The rear panel of a machine cabinet closes an opening 868.4 mm wide and 449.7 mm high in a welded steel tube frame, and comes off for service. Design the piece that holds it along the top edge and, turned over, along the bottom edge.

Measure from the middle of the opening's edge. The panel is 1.52 mm thick, must lie flush with the frame, and has 5.5 mm screw holes 16 mm in from the edge, at the middle and 418.2 mm to each side. An equipment bay on its inner side begins 31.5 mm from the top edge. Panel and bay weigh about 10 kg. At 60 machines a year, 120 are needed.

The panel needs threads behind it, in line with its holes. A flat steel strip welded into the opening gives them without loose nuts. I set its face 1.52 mm in from the frame, so the panel lies flush.

The strip is 4.76 mm thick, which gives an M5 thread nearly six turns. Six screws share about 100 N, or 17 N each, so the threads are loaded lightly; what matters is that they survive being opened often.

It is 28 mm wide. The screws stand 16 mm from the edge, which leaves 9.5 mm of steel beyond the threads, and the upper strip stops 3.5 mm short of the bay. The length is 866.4 mm, so it can be welded anywhere along the tube and closes the gap behind the panel's edge. At the full 868.4 mm it would have no play in the opening, and a welded frame that comes out slightly narrow wouldn't take it; this leaves 1 mm at each end. The outer holes stand 418.2 mm from the middle, in line with the panel's, and 15 mm from the strip's ends. With that play the ends don't place the holes, and an M5 screw has only 0.25 mm to each side in the panel's. So both strips are tacked while screwed to a template with the panel's holes, centred in the opening.

The blank is laser cut and the three holes are tapped right through. One piece therefore serves top and bottom.

The model, in CadQuery:

```python
"""Rear strip."""

import cadquery as cq

PLATE = 4.76
WIDTH = 970
TUBE = 50.8
LONG = WIDTH - 2 * TUBE
STRIP_W = 28
STRIP_PLAY = 1  # at each end, for a frame that is welded slightly narrow
PANEL_INSET = 16
REAR_SCREWS = (PANEL_INSET - LONG / 2, 0, LONG / 2 - PANEL_INSET)
THREAD = 5  # M5, modelled at its major diameter

length = LONG - 2 * STRIP_PLAY

result = (
    cq.Workplane("XY", origin=(0, 0, -PLATE / 2))
    .center(0, STRIP_W / 2)
    .rect(length, STRIP_W)
    .extrude(PLATE)
    .copyWorkplane(cq.Workplane("XY", origin=(0, 0, PLATE / 2)))
    .pushPoints([(x, PANEL_INSET) for x in REAR_SCREWS])
    .hole(THREAD, PLATE)
)
```
